A robot's turning hub carries a long beam, and a plate has to join the two. Datum: the swing axis on the hub's top; x runs along the beam.

- Hub: 160 mm square, with M8 threads at x ±62, y ±68. Two 6 mm dowels stand 10 mm proud at x ±40, y −66, and they set the beam's direction.
- Beam: 64 mm wide, M6 threads in its underside at x ±100 and ±165, y ±23.
- Cable tray: its sheet lies 9 mm above the hub from y 56 outwards, held by M5 screws from above at x ±100 and ±165, y 68. It has 15 mm holes over the hub's screws.
- Carriage plates pass along both sides, at y 62 to 74, 19 mm above the hub.
- A 3 mm sensor lead passes at x 125, y 17.
- Loads: 395 N m of swing torque, about 1,040 in a crash; 300 N m of tilt.
- 200 a year.

Torque passes by grip, so the screws set the layout. Four M8 at 20 kN each, 92 mm from the axis, hold 4 x 20 x 0.15 x 92 = 1,100 N m at a friction of 0.15, just over the crash load. That takes screws of class 10.9 or above, tightened to about 32 N m: class 8.8 gives some 17 kN each, and 940 N m would slip in a crash. The model doesn't yet give the screws' class or their tightening torque. Eight M6 hold the beam. Their outer rows lie 165 mm out, so the plate is 370 mm long and overhangs the hub at both ends.

It is milled from 6061 plate, 15 mm thick, in two set-ups. The M8 seats are cut down to 6.5 mm above the hub, so the heads end at 14.5 mm. The carriage plates pass at 19 mm, and heads standing on the full 15 mm would strike them. Beyond y 55 the top steps down to 9 mm to seat the tray, and the tray's M5 threads are cut there.

The M6 screws come from below, with sunk heads. The hub's dowels place only the plate, and the M6 screws have 0.3 mm of play all round, which alone would let the beam lie askew by 1.8 mm in a metre. So two more 6 mm dowels, 16 mm long, are pressed into the plate at x ±130, y −35. They stand 6 mm proud, well inside the carriage plates, and the beam's side is held against both while its screws are tightened. Their holes narrow to 5.8 mm below, so the dowels can't sink. All four dowel holes are reamed from above in one setting, H7 and within 0.02 mm, because any error here turns the whole beam. A 9 mm hole passes the sensor lead.

The model, in build123d:

```python
"""Saddle."""

from build123d import *

UP = (0, 0, 1)
DOWN = (0, 0, -1)
REAR = (1, 0, 0)
FAR = (0, 1, 0)
CUT = Mode.SUBTRACT
ON_BASE = (Align.CENTER, Align.CENTER, Align.MIN)
CLEAR = {3: 3.4, 4: 4.5, 5: 5.5, 6: 6.6, 8: 9, 10: 11}
SINK = {3: 6, 4: 8, 5: 9, 6: 11, 8: 14}


def grid(us, vs):
    return [(u, v) for u in us for v in vs]


def pair(half, middle=0):
    return (middle - half, middle + half)


HUB = 160
HUB_Z = 992
HUB_H = 33
SADDLE_L, SADDLE_T, SADDLE_Z = 370, 15, HUB_Z + HUB_H
SADDLE_SCREWS, SADDLE_DOWELS = grid(pair(62), pair(68)), grid(pair(40), [-66])
BEAM_Z = SADDLE_Z + SADDLE_T
BEAM_SCREWS = grid((-165, -100, 100, 165), pair(23))
BEAM_DOWELS = grid(pair(130), [-35])  # the beam's side, at y -32, bears on them
SENSOR_WAY = (125, 17)
TRAY_Y = (56, 260)
TRAY_Z = BEAM_Z - 6
TRAY_SCREWS = grid((-165, -100, 100, 165), [68])


def on_z(z, points):
    return [(x, y, z) for x, y in points]


def facing(point, way, x_way=None):
    """The place at a point whose z axis runs along way."""
    return Location(Plane(origin=point, z_dir=way, x_dir=x_way or (FAR if way[0] else REAR)))


def block(xs, ys, zs, mode=Mode.ADD):
    with Locations((sum(xs) / 2, sum(ys) / 2, sum(zs) / 2)):
        Box(abs(xs[1] - xs[0]), abs(ys[1] - ys[0]), abs(zs[1] - zs[0]), mode=mode)


def boss(points, way, d, length, mode=Mode.ADD):
    with Locations(*[facing(p, way) for p in points]):
        Cylinder(d / 2, length, align=ON_BASE, mode=mode)


def drill(points, way, d, depth):
    boss(points, way, d, depth, CUT)


def counterbore(points, way, m, depth, sink):
    drill(points, way, CLEAR[m], depth)
    drill(points, way, SINK[m], sink)


with BuildPart() as part:
    with BuildSketch():
        RectangleRounded(SADDLE_L, HUB, 2)
    extrude(amount=SADDLE_T)
    block(pair(SADDLE_L), (TRAY_Y[0] - 1, HUB), (TRAY_Z - SADDLE_Z, SADDLE_T), CUT)
    counterbore(on_z(SADDLE_T, SADDLE_SCREWS), DOWN, 8, SADDLE_T, 8.5)
    counterbore(on_z(0, BEAM_SCREWS), UP, 6, SADDLE_T, 6.5)
    drill(on_z(0, SADDLE_DOWELS), UP, 6, SADDLE_T)
    drill(on_z(SADDLE_T, BEAM_DOWELS), DOWN, 6, 10)
    drill(on_z(0, BEAM_DOWELS), UP, 5.8, SADDLE_T)  # the step keeps the dowels from sinking
    drill(on_z(0, TRAY_SCREWS), UP, 5, SADDLE_T)
    drill(on_z(0, [SENSOR_WAY]), UP, 9, SADDLE_T)

result = part.part
```
